This lens carries the light of a small lamp board out through a robot's front plate.

Datum: the back face of the front plate, at its centre; y up, z outward.
- The plate is 2.5 mm thick and has two mirrored slots. Each is an upright bar at x = 2.8 to 7.2, y = -12 to 12. From its top an arm 4.4 mm high runs out to x = 14.5, and its last 3 mm hook down to y = 6. Corners are R0.6.
- Two bosses stand back from the plate at x = ±14, y = -6. They are 6 mm across at the root, 5.7 mm at the end and 10 mm long.
- The wall behind the plate is 3 mm thick, with a 40 x 32 mm opening, corners R3.5.
- The lamp board is screwed to the ends of the bosses at z = -10. Nothing else is there to hold the lens.
- It must fill the slots flush, shine green and survive knocks. 4,000 a year.

Polycarbonate suits a light opening that gets knocked: it is clear and tough, and it can be tinted green and moulded in one piece.

A base plate of 39 x 31 x 2 mm fits the wall's opening with 0.5 mm to spare on each side. Two raised bars fill the front plate's slots. They are 2.5 mm high, so they end flush, and 0.15 mm smaller all round at the foot, so they go in without force.

The lens has no fastening of its own. Two sleeves, about 9.5 mm across, slip over the bosses and end at z = -10.3, 0.3 mm beyond the bosses' ends. When the board is screwed on, it bears on the sleeves and holds the lens against the front plate. Sleeves that ended level with the bosses could, with 0.1 mm of moulding error on each, leave the lens up to 0.2 mm loose, and it would rattle. With the extra 0.3 mm they still stand at least 0.1 mm proud, so the board always lands on them first. It then sits 0.3 mm off the bosses, and its screws have that much less thread in them. The bars, which have less play, place the lens sideways.

The sleeves' bores are about 0.3 mm clear of the bosses and narrow a little toward the board, following the bosses' own taper. The base plate's edge has 2° of draft. The bars' sides have 1°, narrowing outward: straight sides would scuff as they leave the mould, and the draft takes only 0.04 mm off each side at the front.

The part in CadQuery (millimetres):

```python
"""Lamp lens."""

import math

import cadquery as cq

BEZEL_T = 2.5
BAR = [(2.8, -12), (7.2, -12), (7.2, 7.6), (11.5, 7.6), (11.5, 6), (14.5, 6), (14.5, 12), (2.8, 12)]  # one hooked light bar
BAR_LEAN = 0.044  # how far a bar's sides lean in over its height: 1° of draft
LENS_L, LENS_H, LENS_T, LENS_PLAY = 39, 31, 2, 0.15
LAMP_BOSSES, LAMP_BOSS_D, LAMP_BOSS_L = [(-14, -6), (14, -6)], 6, 10
SLEEVE_END = LAMP_BOSS_L + 0.3  # past the bosses, so that the board lands on the sleeves first


def turned(*corners):
    """A body of revolution about z, from corners (r, z)."""
    return cq.Workplane("XZ").polyline(corners).close().revolve(360, (0, 0, 0), (0, 1, 0))


def light_bar():
    wire = cq.Wire.makePolygon([cq.Vector(u, v, 0) for u, v in BAR], close=True)
    wire = wire.fillet2D(0.6, wire.Vertices())
    return (
        cq.Workplane("XY")
        .newObject([wire])
        .toPending()
        .offset2D(-LENS_PLAY, "intersection")
        .extrude(BEZEL_T, taper=math.degrees(math.atan(BAR_LEAN / BEZEL_T)))
    )


def lens_bore():
    r = LAMP_BOSS_D / 2 + LENS_PLAY
    return turned((0, 0), (r + 0.12, 0), (r, -SLEEVE_END), (0, -SLEEVE_END))


lens = (
    cq.Workplane("XY")
    .placeSketch(cq.Sketch().rect(LENS_L, LENS_H).vertices().fillet(3))
    .extrude(-LENS_T, taper=2)
)

bar = light_bar()
lens = lens.union(bar).union(bar.mirror("YZ"))

# sleeves, on which the lamp board bears
r = LAMP_BOSS_D / 2 + LENS_PLAY + 1.6
sleeve = turned((0, -LENS_T), (r, -LENS_T), (r - 0.15, -SLEEVE_END), (0, -SLEEVE_END))
bore = lens_bore()
for x, y in LAMP_BOSSES:
    lens = lens.union(sleeve.translate((x, y, 0))).cut(bore.translate((x, y, 0)))

result = lens
```
